Between the two fork openings on each side of a pallet container, a piece must hold the base rail off the skid and guide the forks.

- The skid's top is 12 mm above the ground and the rail's underside 102 mm. Both are 50.8 mm wide, one above the other, and the piece stays within that width.
- Measured from the middle of the side, the nearest outer edge of an opening is at 534 mm.
- Each opening must stay at least 200 mm wide for forks 102 mm wide.
- The forks must be kept at least 400 mm apart, so that the load does not rock.
- A fork that arrives too near the middle should be steered outward.
- If the floor is high in the middle, the piece carries 15.4 kN downward.
- Yearly quantity is 1,200; press dies are ruled out.

One bent strip does both jobs. It is 6 mm mild steel, laser cut 90 mm high to fill the space between skid and rail, then bent twice on a press brake.

The face is 388 mm wide between its bend corners. A 50 mm wing slopes back at 45° from each end, so a fork that touches it slides outward. Across the wings the plate measures 459 mm, which keeps the forks apart and still leaves openings of about 305 mm.

The wings reach 40 mm back from the face, so the whole plate fits under the 50.8 mm rail. They also keep it from tipping over under load. The section is about 2,900 mm², so 15.4 kN gives only 5 MPa; the 6 mm thickness is there for fork blows. The inside bend radius is 8 mm, a little over one thickness, and the wings are long enough to lie across the brake's die.

CAD program (FreeCAD, mm):

```python
"""Centre plate. Props the rail on the runner (the skid); its wings steer the forks into the openings.

The origin is on the skid's top, 12 mm above the ground, at the middle of the plate's outer face; +y points inward.
"""

import math
import FreeCAD as App
import Part
from FreeCAD import Vector

PLATE_T = 6  # thickness of the strip
RAIL_Z = 102
RUNNER_T = 12
CENTRE_W, WING, WING_ANGLE, WING_R = 388, 50, 45, 8
PROP_H = RAIL_Z - RUNNER_T

angle = math.radians(WING_ANGLE)
sin, cos = math.sin(angle), math.cos(angle)
tip_x = CENTRE_W / 2 + WING * cos
tip_y = WING * sin

# centre of the bend, shared by its inside and outside radius
outer_r = WING_R + PLATE_T
bend_x = CENTRE_W / 2 - outer_r * math.tan(angle / 2)
bend_y = outer_r


def bend_point(r, a):
    return Vector(bend_x + r * math.sin(a), bend_y - r * math.cos(a), 0)


def bend_arc(r):
    return Part.Arc(bend_point(r, 0), bend_point(r, angle / 2), bend_point(r, angle)).toShape()


# right half of the bent plate, mirrored to the left
outer_tip = Vector(tip_x, tip_y, 0)
inner_tip = Vector(tip_x - PLATE_T * sin, tip_y + PLATE_T * cos, 0)
profile = Part.Wire([
    Part.makeLine(Vector(0, 0, 0), bend_point(outer_r, 0)),
    bend_arc(outer_r),
    Part.makeLine(bend_point(outer_r, angle), outer_tip),
    Part.makeLine(outer_tip, inner_tip),
    Part.makeLine(inner_tip, bend_point(WING_R, angle)),
    bend_arc(WING_R),
    Part.makeLine(bend_point(WING_R, 0), Vector(0, PLATE_T, 0)),
    Part.makeLine(Vector(0, PLATE_T, 0), Vector(0, 0, 0)),
])
half = Part.Face(profile).extrude(Vector(0, 0, PROP_H))
result = half.fuse(half.mirror(Vector(0, 0, 0), Vector(1, 0, 0))).removeSplitter()
Part.show(result)
```
